Five exchangeable spacecraft tools a year each need a screw that a robot hand turns to open or close them, and that holds its position when the hand lets go. Measured from the thrust face of the tool's body, which is aluminium: below it lie a hole, 12.1 mm wide in one tool and 16.2 mm in the other four, and a bronze M10 × 1.5 nut, which begins 10 mm down, is at least 34 mm long and travels 6 mm further; above it a cap leaves a room 30.4 mm wide and 6.2 mm high, then a 26.1 mm bore up to 15 mm. The hand's drive, three lobes of 3 mm radius centred 7 mm from the axis, comes down to 20 mm above the face inside a 38 mm bore, and springs back by up to 11 mm where its lobes meet the screw end on; the nut is pulled toward the face with 2 kN, and the hand gives 6 N m, 9 at most, in vacuum.

Holding without power asks for a self-locking thread. M10 × 1.5 climbs at 3°, and a friction of 0.05 is enough to hold it. The screw is turned from stainless 303, which machines well, needs no plating and runs against the nut's bronze.

A 30 mm collar, 5 mm thick, takes the thrust on the body through a bronze washer that comes with the screw, 30 mm wide and 1 mm thick with a 16.2 mm hole. Together they are caught under the cap with 0.2 mm of play. Without the washer, stainless would turn on the body's aluminium, where it rubs at about 0.5 when dry, and seizes: the collar alone would then ask 11 N m, more than the hand's 9. The washer, the collar and the thread are greased with vacuum grease, which leaves a friction of about 0.1 in the thread, twice what holds it. At a friction of 0.15, 2 kN needs about 2.1 N m in the thread and 3.4 under the collar: 5.5 of the 6 N m available. Friction in vacuum could still use up that margin, so it is to be tested.

The weakest section is the 7.6 mm thread relief, with 44 MPa of pull and 24 MPa of twist at that load.

The head is 26 mm across and ends 30 mm above the thrust face, so the drive enters it by 10 mm. The lobed socket is milled 12 mm deep with 0.2 mm of play, and a chamfered mouth guides the drive in.

The model, in CadQuery:

```python
"""Gripper screw. Self-locking; the hand's lobed drive enters its chamfered head. All five tools have the same screw.
z runs up toward the hand, and the body's thrust face lies at z = 50."""

import math

import cadquery as cq

LEAD = 0.5  # lead-in chamfer
CHANGER_TOP = 228
NOSE_TOP = 268
TOOL_SOCKET = NOSE_TOP - CHANGER_TOP + 1
SPLINE_D = 20
SPLINE_HOLLOW = (15, 10)
SPLINE_LOBE = 6
SPLINE_LEAD = 1.5
GRIP_HIGH = 50
GRIP_ROOF = 42
JAW_PIN = (14, 18)
GRIP_THREAD = 10
GRIP_COLLAR = (30, 6)  # diameter, and thickness together with the washer
GRIP_WASHER = 1  # a greased bronze washer keeps the collar off the body's aluminium
GRIP_CAP = 56
GRIP_HEAD = GRIP_HIGH + GRIP_CAP - TOOL_SOCKET + 15


def half_section(*corners):
    """Half the section of a round piece about z. A corner is (diameter, z), or (diameter, z, chamfer)."""
    spots, points = [cq.Vector(c[0] / 2, c[1]) for c in corners], []
    for k, (corner, spot) in enumerate(zip(corners, spots)):
        beside = (spots[k - 1], spots[(k + 1) % len(spots)])
        points += [spot + (other - spot).normalized() * corner[2] for other in beside] if len(corner) > 2 else [spot]
    return cq.Workplane("XZ").polyline([(p.x, p.y) for p in points]).close()


def evenly(count, start=0):
    return [start + k * 360 / count for k in range(count)]


def turned(point, angle):
    """The point (x, y), turned about the origin."""
    (x, y), a = point, math.radians(angle)
    return (x * math.cos(a) - y * math.sin(a), x * math.sin(a) + y * math.cos(a))


def three_lobes(z, play=0):
    """Three round lobes at height z, with a hollow arc from each to the next."""
    reach, (far, hollow) = (SPLINE_D - SPLINE_LOBE) / 2, SPLINE_HOLLOW
    lobe, ends = SPLINE_LOBE / 2 + play, []
    for side in (-60, 60):
        centre = cq.Vector(reach, 0)
        end = centre + (cq.Vector(*turned((far, 0), side)) - centre).normalized() * lobe
        ends.append((end.x, end.y))
    lobes = cq.Workplane("XY", origin=(0, 0, z)).moveTo(*ends[0])
    for angle in evenly(3):
        lobes = (
            lobes.threePointArc(turned((reach + lobe, 0), angle), turned(ends[1], angle))
            .radiusArc(turned(ends[0], angle + 120), hollow - play)
        )
    return lobes.close()


collar, thick = GRIP_COLLAR
top, low = GRIP_HEAD, JAW_PIN[1] - 6
screw = half_section(
    (0, low), (GRIP_THREAD, low, 1.2), (GRIP_THREAD, GRIP_ROOF - 3), (GRIP_THREAD - 2.4, GRIP_ROOF - 3), (GRIP_THREAD - 2.4, GRIP_ROOF + 1),
    (GRIP_THREAD + 2, GRIP_ROOF + 1), (GRIP_THREAD + 2, GRIP_HIGH + GRIP_WASHER), (collar, GRIP_HIGH + GRIP_WASHER, 0.3), (collar, GRIP_HIGH + thick, 0.3), (collar - 4, GRIP_HIGH + thick),
    (collar - 4, top, LEAD), (SPLINE_D + 2.4, top), (SPLINE_D - 0.6, top - SPLINE_LEAD), (0, top - SPLINE_LEAD),
).revolve(360, (0, 0), (0, 1))
screw = screw.cut(three_lobes(top, 0.2).extrude(-12))

result = screw
```
